- A quarter turn of this shaft clamps or frees one side of an exchangeable pipetting head. One shaft sits on each side, and they turn in opposite directions.
- Datum: shaft axis, midway between two aluminium blocks. The blocks have 6 mm bores, are 32 mm long and face each other 41 mm apart.
- Head flange above: clamped, its underside is 6 mm above the axis. Freed, it rests on ledges at 5.2 mm, and the shaft must not touch it.
- Lever: 6 mm thick, 6 mm bore, 52.6 to 58.6 mm ahead of the datum. An M3 set screw comes from above when it is shut.
- Load when clamped: (420 + 500 + 34) / 2 = 477 N down.
- Tip loading briefly lifts the head off. An O-ring, 3.5 x 1.5 mm, in the rear block must then keep the lever shut.
- Wiped with 70 % ethanol, 10 to 30 °C.
- 600 a year.

The clamped load must not turn the shaft open. The cam is therefore a plain 12 mm round on the shaft's own axis, and the flange's force passes through the centre. Two flats, 10 mm apart, free the head: with one on top, the shaft is 5 mm high and stays 0.2 mm below the resting flange. The round still gives full lift until the lever has turned 56° (sin⁻¹ 5/6), so a lever that is not quite shut still clamps. With flats on both sides the same shaft works on left and right.

It is turned from stainless 303 bar, the flats are milled, and it is passivated. The steel cuts freely and withstands ethanol.

The 5.9 mm journals have 0.1 mm of play in their bores and carry 477 / 2 / 27.3 = 9 N/mm² in shear. The cam is 40.9 mm long, so the blocks locate it endwise within 0.1 mm. A 3.7 mm groove near the rear end squeezes the O-ring by 23 %. A small flat at the front takes the set screw.

CAD program (CadQuery, mm):

```python
"""Cam shaft. Its round lifts the head by its flange and clamps it; a quarter turn brings a flat up and frees it.

The origin is the datum. +Z points ahead, to the lever, and +Y points up when the head is clamped.
"""

import cadquery as cq

SIDES = (-1, 1)
HEAD_D = 94
CAM_D = 12
CAM_FLATS = 10
CAM_L = 41
SHAFT_D = 6
SHAFT_PLAY = 0.1
CLAMP_L = 32
LEVER_T = 6
LEVER_Y = -HEAD_D / 2 - 0.1 - LEVER_T / 2
CLAMPS_Y = [(CLAMP_L - HEAD_D) / 2 + k * (CLAMP_L + CAM_L) for k in (0, 1)]
CAM_Y = sum(CLAMPS_Y) / 2
GROOVE_D = 3.7
GROOVE_W = 2
GROOVE_Z = -33

start = -CAM_L / 2 - 16
end = CAM_Y - LEVER_Y + LEVER_T / 2

cam = cq.Workplane("XY").circle(CAM_D / 2).extrude(CAM_L / 2 - 0.05, both=True)
flats = (
    cq.Workplane("XY")
    .pushPoints([(s * (CAM_FLATS / 2 + 1), 0) for s in SIDES])
    .rect(2, CAM_D)
    .extrude(CAM_L / 2, both=True)
)

# flat for the lever's set screw
screw_flat = (
    cq.Workplane("XY", origin=(0, 0, end - LEVER_T))
    .center(0, SHAFT_D / 2)
    .rect(SHAFT_D, 1)
    .extrude(LEVER_T)
)

# groove for the O-ring
groove = (
    cq.Workplane("XY", origin=(0, 0, GROOVE_Z))
    .circle(SHAFT_D / 2)
    .circle(GROOVE_D / 2)
    .extrude(GROOVE_W / 2, both=True)
)

shaft = (
    cq.Workplane("XY", origin=(0, 0, start))
    .circle((SHAFT_D - SHAFT_PLAY) / 2)
    .extrude(end - start)
    .faces("<Z or >Z")
    .edges()
    .chamfer(0.4)
    .union(cam)
    .cut(flats)
    .cut(screw_flat)
    .cut(groove)
)

result = shaft
```
